A car wash's hanging spray leg needs soft padding in two halves, split on the plane in which the pipe bends; this is the left half, 200 a year. The pipe is 32 mm in diameter. From its pivot it slants outward at 19° for 645 mm to a knee, then drops 1,240 mm; a flange takes up the first 61 mm, and the heads of its four screws stand 8 mm below it. Eight nozzles face the car, their tips 50 mm from the pipe's axis, with 50° fans in the splitting plane: at 230 and 470 mm along the slant, and every 220 mm from 100 to 1,200 below the knee. A cap adds 10 mm to the pipe's lower end, and the plug in it must be reached with a key. The leg may bump a car or a person, and is soaked in detergent.

No nozzle may reach the paint, so the surface has to stand outside their tips. A diameter of 120 mm on the slant leaves them about 10 mm deep; below the knee it grows to 182 mm, where bumpers and doors are met, and it leans 1.1° toward the car, which puts up to about 95 mm of foam over the pipe on that side. The padding runs 48 mm past the pipe's end, and so 38 mm past its cap, so the tip is soft too, and an 18 mm hole there admits the key.

Each nozzle has a window 26 mm high that flares by 22° above and below from 46 mm outward, so the fan leaves without striking foam.

Self-skinning foam is moulded to shape with a closed skin that keeps water out. Splitting on the bend plane lets the half leave its mould and close over the finished pipe from the side. An octagonal channel, 32 mm across its flats, holds the pipe. Shallow grooves ring the lower part.

CAD program (build123d, mm):

```python
"""Left leg pad."""

import functools
import math
from build123d import *

SOCKET = 4
FLANGE_T = 11
KNEE_X, SLANT, LEG_D, LEG_BEND_R, LEG_FOOT = 1300, 19, 32, 200, 310
UPPER_JETS, LOWER_JETS = (230, 470), range(1450, 340, -220)
TIP_X, TIP_Z = 1090, 2160  # the leg's pivot, out from the arm's axis and up from the floor; the part's origin lies on it
RING_D = 86
BLOCK_T = 40
LEG_SEAT = 50
SIN, COS = math.sin(math.radians(SLANT)), math.cos(math.radians(SLANT))
KNEE_RUN = (KNEE_X - TIP_X) / SIN
PAD_D, PAD_START, PAD_KNEE_R, PAD_LEAN = 120, 63, 500, 1.1
SHIN = [(0, 120), (130, 120), (310, 134), (520, 154), (780, 170), (1010, 182), (1130, 174), (1185, 160), (1200, 124)]  # along the padding from the end of its bend, 89 below the knee; diameter
WRAPS = range(20, 900, 95)
X, Y, Z = Vector(1, 0, 0), Vector(0, 1, 0), Vector(0, 0, 1)


def at(point, axis=Z, across=None):
    """A place whose z lies along axis, and its x along across."""
    return Location(Plane(origin=point, z_dir=axis, x_dir=across))


def half_section(outside, inside=None, grooves=()):
    """The section of a turned piece; grooves are (floor diameter, mouth diameter, from, to), with the run of sloped flanks if they have any."""
    inside = inside or [(0, outside[0][1]), (0, outside[-1][1])]
    with BuildSketch(Plane.XZ) as section:
        Polygon(*[(d / 2, z) for d, z in [*outside, *inside[::-1]]], align=None)
        for floor, mouth, z0, z1, *run in grooves:
            corners = [(floor / 2, z0), (mouth / 2, z0 - sum(run)), (mouth / 2, z1 + sum(run)), (floor / 2, z1)]
            Polygon(*corners[::1 if mouth > floor else -1], align=None, mode=Mode.SUBTRACT)
    return section.sketch


def slab(x0, x1, y0, y1, z0, z1, mode=Mode.ADD):
    with Locations(((x0 + x1) / 2, (y0 + y1) / 2, (z0 + z1) / 2)):
        Box(abs(x1 - x0), abs(y1 - y0), abs(z1 - z0), mode=mode)


def round_bar(d, z0, z1, mode=Mode.ADD, place=Location()):
    with Locations(place * Pos(0, 0, (z0 + z1) / 2)):
        Cylinder(d / 2, abs(z1 - z0), mode=mode)


LEG_WAY, LEG_IN = Vector(SIN, 0, -COS), Vector(-COS, 0, -SIN)
LEG_START, KNEE = LEG_WAY * (LEG_SEAT + FLANGE_T - SOCKET), LEG_WAY * KNEE_RUN
LEG_END = Vector(KNEE.X, 0, LEG_FOOT - TIP_Z)
LEG_JETS = [*[(LEG_WAY * s, LEG_IN) for s in UPPER_JETS], *[(Vector(KNEE.X, 0, z - TIP_Z), -X) for z in LOWER_JETS]]


def leg_rod(d, end=LEG_END, sides=None):
    reach = LEG_BEND_R * math.tan(math.radians(SLANT / 2))
    into, out = KNEE - LEG_WAY * reach, KNEE - Z * reach
    with BuildSketch() as section:
        if sides:
            RegularPolygon(d / 2, sides, major_radius=False, rotation=180 / sides)
        else:
            Circle(d / 2)
    with BuildPart() as rod:
        extrude(at(LEG_START, LEG_WAY, Y) * section.sketch, (into - LEG_START).length)
        revolve(at(into, LEG_WAY, Y) * section.sketch, Axis(into + LEG_IN * LEG_BEND_R, Y), SLANT)
        extrude(at(out, -Z, Y) * section.sketch, out.Z - end.Z)
    return rod.part


def jet_window(point, way, start, reach, spread=22):
    """The opening through which a fan jet leaves the padding."""
    side, flare = way.cross(Y), (reach - start) * math.tan(math.radians(spread))
    corners = [point + way * a + side * b for a, b in ((0, 13), (start, 13), (reach, 13 + flare), (reach, -13 - flare), (start, -13), (0, -13))]
    return Solid.extrude(Face(Wire.make_polygon([c - Y * 12 for c in corners])), Y * 24)


SHIN_WAY = Vector(-math.sin(math.radians(PAD_LEAN)), 0, -math.cos(math.radians(PAD_LEAN)))
PAD_TANGENT = PAD_KNEE_R * math.tan(math.radians(SLANT + PAD_LEAN) / 2)
THIGH_PLACE, SHIN_PLACE = at((0, 0, 0), LEG_WAY, -LEG_IN), at(KNEE + SHIN_WAY * PAD_TANGENT, SHIN_WAY, Y.cross(-SHIN_WAY))


def shin_d(s):
    return next(a + (b - a) * (s - s0) / (s1 - s0) for (s0, a), (s1, b) in zip(SHIN, SHIN[1:]) if s0 <= s <= s1)


@functools.cache
def leg_pad_skin():
    laps = [(s + k * 4, shin_d(s + k * 4) - (0 if k else 5)) for s in WRAPS for k in (-1, 0, 1)]
    with BuildPart() as thigh:
        revolve(half_section([(PAD_D - 16, PAD_START), (PAD_D, PAD_START + 8), (PAD_D, KNEE_RUN - PAD_TANGENT)]), Axis.Z)
    with BuildPart() as shin:
        revolve(half_section([(d, s) for s, d in sorted(SHIN + laps)]), Axis.Z)
    with BuildPart() as pad:
        start = KNEE - LEG_WAY * PAD_TANGENT
        with BuildSketch(Plane(THIGH_PLACE * Pos(0, 0, KNEE_RUN - PAD_TANGENT))):
            Circle(PAD_D / 2)
        revolve(axis=Axis(start + LEG_IN * PAD_KNEE_R, Y), revolution_arc=SLANT + PAD_LEAN)
        add([thigh.part.moved(THIGH_PLACE), shin.part.moved(SHIN_PLACE)])
    return pad.part


@functools.cache
def leg_pad_room():
    with BuildPart() as room:
        add(leg_rod(LEG_D, end=LEG_END - Z * 14, sides=8))
        round_bar(18, -100, 0, place=Pos(LEG_END))  # for the key of the flushing plug
        with Locations(THIGH_PLACE * Pos(0, 0, PAD_START)):
            Box(RING_D - 2, BLOCK_T, 22)  # for the screw heads under the flange
        add([jet_window(p, way, 46, 135) for p, way in LEG_JETS])
    return room.part


skin = leg_pad_skin()
room = leg_pad_room()
side = 1

with BuildPart() as half:
    add(skin)
    add(room, mode=Mode.SUBTRACT)
    slab(-2000, 2000, 0, side * 200, -2500, 500, Mode.INTERSECT)

result = half.part
```
